This is the fixed half of the hinge that joins two sections of a wooden attic ladder. Four go into each ladder, 4,000 a year.

It lies on the outer face of a stile 84 deep and 20 thick. The pivot is exactly on the stile's corner, where the sawn end meets one edge; take that as the datum. The sections turn 180 degrees about it, from ends butted to edges touching, and the next stile carries a plate of its own in the same plane. That plate's ear passes over ours, 4.2 off the wood.

The pivot is a rivet with an 8 mm tail, fixed in our plate. Nothing may stand out behind, against the wood. It pulls with up to 2.1 kN.

Inside the stile, a tread 20 thick crosses at a slant. Its centreline is 78 from the sawn end at the pivot edge and 118 at the other edge. Any fastening has to clear it.

With the pivot on the corner, the plate needs an ear that reaches past the wood. The ear is a disc of 11 radius, joined to the body by 8 mm fillets. The body keeps 0.5 back from the sawn end and from the edge, so that it meets its neighbour neither open nor folded.

The plate is 3 mm S355, laser cut and zinc plated. Through the ear's hole about 38 mm² remains, so 2.1 kN gives 55 MPa in plain tension. Bending adds far more. The next plate's ear pulls on the rivet 4.2 above the middle of ours, which makes 8.8 Nm. Just behind the rivet at least 22 of solid plate takes this, at 267 MPa, or about 300 with the pull. S355 yields at 355, so the ear holds, but with a margin of only 1.2. The hole is 8.2, countersunk at the back, and the rivet's tail is set flush there.

Three M8 bolts spread the pull over the pine, in 8.4 holes at 20, 46 and 79 from the end and 52, 26 and 52 from the edge. The middle one is staggered, so that the three are not in one line of grain. The first is 20 from the sawn end. That is only 2.5 diameters, where a bolt that pulls toward the end of a softwood board wants about 7, or 56, so the stile may split there. The tread leaves no room to move all three so far in. The stile's designer is therefore asked for a 5 x 70 countersunk wood screw across the depth of the stile at each hinged end, to hold the grain together. It is driven from the edge away from the pivot, in a 3 mm pilot hole 10 from the sawn end and midway in the thickness, with its head sunk flush, before the section is built. That leaves 3.3 of wood between the screw and the first bolt's hole. The last still leaves room for a 21 mm washer beside the tread.

CAD program (CadQuery, mm):

```python
"""Flat hinge plate."""

import math

import cadquery as cq

SHEET = 3                                            # thickness of the plate
HOLE_M8 = 8.4
PLATE_L, PLATE_W, PLATE_GAP, PLATE_R, EAR_R, NECK_R = 90, 64, 0.5, 2, 11, 8
PLATE_HOLES = ((20, 52), (46, 26), (79, 52))         # M8, from the pivot along and across the stile; a wood screw across the stile's end holds the grain by the first
RIVET_SINK = 1.8
RIVETED = 0.2

tail = 8

# The neck arcs touch both the ear and the plate's straight sides
neck_x = PLATE_GAP - NECK_R
neck_y = math.sqrt((EAR_R + NECK_R) ** 2 - neck_x ** 2)
ear_x = neck_x * EAR_R / (EAR_R + NECK_R)
ear_y = neck_y * EAR_R / (EAR_R + NECK_R)

result = (
    cq.Workplane("XY")
    .moveTo(PLATE_GAP, neck_y)
    .lineTo(PLATE_GAP, PLATE_W - PLATE_R)
    .tangentArcPoint((PLATE_GAP + PLATE_R, PLATE_W), relative=False)
    .lineTo(PLATE_L - PLATE_R, PLATE_W)
    .tangentArcPoint((PLATE_L, PLATE_W - PLATE_R), relative=False)
    .lineTo(PLATE_L, PLATE_GAP + PLATE_R)
    .tangentArcPoint((PLATE_L - PLATE_R, PLATE_GAP), relative=False)
    .lineTo(neck_y, PLATE_GAP)
    .tangentArcPoint((ear_y, ear_x), relative=False)
    .tangentArcPoint((ear_x, ear_y), relative=False)
    .tangentArcPoint((PLATE_GAP, neck_y), relative=False)
    .close()
    .extrude(SHEET)
    .faces(">Z").workplane(origin=(0, 0, 0))
    .pushPoints(PLATE_HOLES)
    .hole(HOLE_M8)
    .faces("<Z").workplane(origin=(0, 0, 0))
    .cskHole(tail + RIVETED, tail + 2 * RIVET_SINK, 90)       # the rivet is set flush against the wood
)
```
